The robot's cable clamps have plastic caps, and the screw heads would slowly sink into them until the clamps work loose. Design the part that goes between.

A cap's top is flat, 74 × 30 mm over the 1.5 mm roundings of its two short edges. Two M6 cap screws come through it on the long centre line, 31 mm to each side of the middle. The holes in the cap are 6.6 mm and the heads are 10 mm across. Each screw is tightened to about 2 kN. Acetal creeps, so I'd like no more than 20 MPa on it in the long run.

Nothing may stick out beyond the cap, because cables move past it. Some of the clamps are in plain view and get dust and splashes. Seven per robot makes 2,800 a year.

Straight under a 10 mm head, the cap offers 43 mm² round its hole. At 2 kN that is 47 MPa, over twice the limit.

A steel plate 2 mm thick spreads the force at about 45°, to a circle of 14 mm. After the hole and the cap's rounded edge are taken off, 101 mm² remains, and the pressure falls to just under 20 MPa.

One plate under both heads is quicker to fit than two loose washers, and it can't turn. It has the cap's own outline, 74 × 30 mm, so nothing overhangs. The corners are rounded to 3 mm for the passing cables.

Two 6.6 mm holes stand 62 mm apart and leave 2.7 mm to the ends. The plate is flat, so S235 sheet is laser-cut and needs no other forming. Powder coating keeps off rust.

The model, in CadQuery:

```python
"""Clamp plate."""

import cadquery as cq

CLEARANCE = {3: 3.4, 4: 4.5, 5: 5.5, 6: 6.6, 8: 9, 10: 11, 12: 13.5, 16: 17.5}
CLAMP_WIDE, CLAMP_LONG, CLAMP_PLATE, CLAMP_PITCH = 74, 30, 2, 62

result = (
    cq.Workplane("XY")
    .box(CLAMP_LONG, CLAMP_WIDE, CLAMP_PLATE, centered=(True, True, False))
    .edges("|Z")
    .fillet(3)
    # clearance holes
    .faces(">Z")
    .workplane(origin=(0, 0, CLAMP_PLATE))
    .pushPoints([(0, way * CLAMP_PITCH / 2) for way in (1, -1)])
    .hole(CLEARANCE[6])
)
```
